Two quadcopter arms need tying together so that they can't swing sideways. Datum: aircraft centre, x right, y forward, mm.

The arms' top faces are level. Their axes run through the rotors at (±205, 173), at 37° to x, toward the body. Each arm offers two M3 holes: (±120.7, 122.0) and (±114.3, 117.2). Three 3 mm wires lie side by side on each arm's axis, 9.1 across in all, and must stay free.

Each motor's reaction is 1.07 N m about the vertical. The arm roots are held at y = 28, so the tie sees 1.07/0.089 = 12 N, as pull or push. It also has to follow the arms as they flex upward. It works outdoors from -20 to 45 °C, under the propellers' wash. The rear arms use the same part turned round, so we need 600 a year.

Twelve newtons is little, so low weight and a cheap flat part matter more than strength. I rout the brace from 3 mm phenolic laminate.

The bar is 7.8 mm wide. Its stress is 12/(7.8 x 3) = 0.5 MPa. In compression, with a modulus of about 7 GPa and 229 mm between the innermost screws taken as pinned ends, it buckles at about 23 N.

The ends flare to take in both screws, and the part is 262 mm long overall. A slot in each flare removes material and leaves a strip on either side, with together about the bar's own section.

Each end is cut parallel to the arm, 5.5 mm from its axis. That leaves about 0.9 mm beside the wires and 2.9 mm of laminate beyond the 3.2 mm screw holes.

CAD program (CadQuery, mm):

```python
"""Cross brace."""

import math
import cadquery as cq

MOTOR_X, MOTOR_Y = 205, 173
ARM_ANGLE = 37  # from the x axis
BRACE_T = 3
HOLE_M3 = 3.2
BRACE_US, BRACE_V = (98, 106), 10
BRACE_END_V = 5.5  # the ends leave a lane for the phase wires
CROSS_INNER, CROSS_OUTER, CROSS_FLARE, CROSS_PEAK, CROSS_TIP_U = 113, 120.8, 62, (110, 127.8), 87.5
CROSS_SLOT = [(114.2, 122.8, 1.2), (111.8, 125.4, 1.2), (82, 121, 1.2), (82, 118, 1.2), (107.7, 118, 1.5)]
COS, SIN = math.cos(math.radians(ARM_ANGLE)), math.sin(math.radians(ARM_ANGLE))


def on_arm(u, v):
    """Frame coordinates of a point of the front right arm."""
    return MOTOR_X - u * COS - v * SIN, MOTOR_Y - u * SIN + v * COS


def pair(x, y):
    return [(-x, y), (x, y)]


def both_sides(corners):
    return corners + [(-x, y, r) for x, y, r in reversed(corners) if x]


def plate(corners):
    """A plate through corners (x, y, radius)."""
    body = cq.Workplane("XY").polyline([c[:2] for c in corners]).close().extrude(BRACE_T)
    for x, y, r in corners:
        corner = cq.selectors.NearestToPointSelector((x, y, BRACE_T / 2))
        body = body.edges("|Z").edges(corner).fillet(r)
    return body


CROSS_HOLES = [p for u in BRACE_US for p in pair(*on_arm(u, BRACE_V))]

heel = on_arm((MOTOR_Y + BRACE_END_V * COS - CROSS_INNER) / SIN, BRACE_END_V)
end = [(CROSS_FLARE, CROSS_OUTER, 40), (*CROSS_PEAK, 5), (*on_arm(CROSS_TIP_U, BRACE_END_V), 0.5), (*heel, 2)]
slot = plate(CROSS_SLOT)
holes = cq.Workplane("XY").pushPoints(CROSS_HOLES).circle(HOLE_M3 / 2).extrude(BRACE_T)
brace = plate(both_sides(end)).cut(slot).cut(slot.mirror("YZ")).cut(holes)

result = brace
```
